Last rotating member of a tiny planetary reducer: it collects the force of three planets and turns a screw.

Requirements, from its rear face:
- The screw enters from the rear by 1.75 mm. It is 1.96 mm in diameter with two flats 1.5 mm across, and must be free to slide.
- Three nylon planets on a 1.5 mm orbit radius, bore 0.63 mm, 1.7 mm long. They ride on the front face on pads; the middle of their teeth is 1.15 mm from it.
- Torque 3.7 mN·m at stall, up to 195 rpm.
- Housing bore 4.5 mm. From the thrust washer behind to the planets there is 2.1 mm.
- Beyond the front face, the next carrier is 1.8 mm away.

The shop has no sinter press. Quantity: 200,000 a year.

The pins set the material. Each takes 3.7/(3 x 1.5) = 0.82 N at 1.15 mm, which is 44 MPa at the root of a 0.6 mm pin. That is too much for acetal to hold for long, but zinc carries it. Sintering isn't available, and die casting forms disc, pins and flatted hole in one shot.

The disc is 4.3 mm across and 2.0 mm thick, which uses the room and gives the screw's flats about 1.4 mm of contact beyond the lead-in. The hole is 1.54 mm across the flats, so it slides on with 0.04 mm of play. A cone at the rear guides the screw's end in.

The pins are 1.65 mm long and so support the planets through most of the tooth face, yet stop short of the next carrier. A 0.1 mm fillet strengthens each root. The gate sits on a flat of the rim, where its stub touches nothing.

CAD program (FreeCAD, mm):

```python
"""Output carrier. It slides on the screw's two flats, shut in between the thrust washer and the planets. Die-cast for want of a sinter press"""

import math

import FreeCAD as App
import Part
from FreeCAD import Vector

LEAD_IN = 0.3
FINE_LEAD_IN = 0.1  # here the radius of the fillet at each pin's root
END_PLAY = 0.05
PLANETS = 3
ORBIT_R = 1.5
FACE_W = 1.2
AXLE_D = 0.6
AXLE_CHAMFER = 0.15
PAD_H = 0.5
PLANET_W = FACE_W + PAD_H
CARRIER_D = 4.3
OUTPUT_T = 2.0
CARRIER_FLAT_R = 1.85
JOURNAL_D = 1.96
FLATS_W = 1.5
FLAT_PLAY = 0.04


def gated_disc(d, flat_r):
    """A circle with a flat, where the stub of a gate touches nothing."""
    y = math.sqrt((d / 2) ** 2 - flat_r ** 2)
    start, end = Vector(-flat_r, -y, 0), Vector(-flat_r, y, 0)
    arc = Part.Arc(start, Vector(d / 2, 0, 0), end).toShape()
    flat = Part.LineSegment(end, start).toShape()
    return Part.Face(Part.Wire([arc, flat]))


def carrier(thickness):
    """A disc with a pin on its top for each planet."""
    disc = gated_disc(CARRIER_D, CARRIER_FLAT_R).extrude(Vector(0, 0, thickness))
    pin_h = PLANET_W - END_PLAY
    pin = Part.makeCylinder(AXLE_D / 2, pin_h, Vector(ORBIT_R, 0, thickness))
    top = [e for e in pin.Edges if e.BoundBox.ZMin > thickness + pin_h - 0.01]
    pin = pin.makeChamfer(AXLE_CHAMFER, top)
    pins = [pin.rotated(Vector(0, 0, 0), Vector(0, 0, 1), i * 360 / PLANETS) for i in range(PLANETS)]
    disc = disc.multiFuse(pins).removeSplitter()
    roots = [
        e for e in disc.Edges
        if isinstance(e.Curve, Part.Circle)
        and abs(e.Curve.Radius - AXLE_D / 2) < 1e-4
        and abs(e.CenterOfMass.z - thickness) < 1e-4
    ]
    return disc.makeFillet(FINE_LEAD_IN, roots)


output = carrier(OUTPUT_T)
width = FLATS_W + FLAT_PLAY
bore = Part.makeCylinder((JOURNAL_D + FLAT_PLAY) / 2, OUTPUT_T)
bore = bore.common(Part.makeBox(width, CARRIER_D, OUTPUT_T, Vector(-width / 2, -CARRIER_D / 2, 0)))
output = output.cut(bore)
output = output.cut(Part.makeCone(JOURNAL_D / 2 + LEAD_IN, FLATS_W / 2 - LEAD_IN, 2 * LEAD_IN))

result = output
Part.show(result)
```
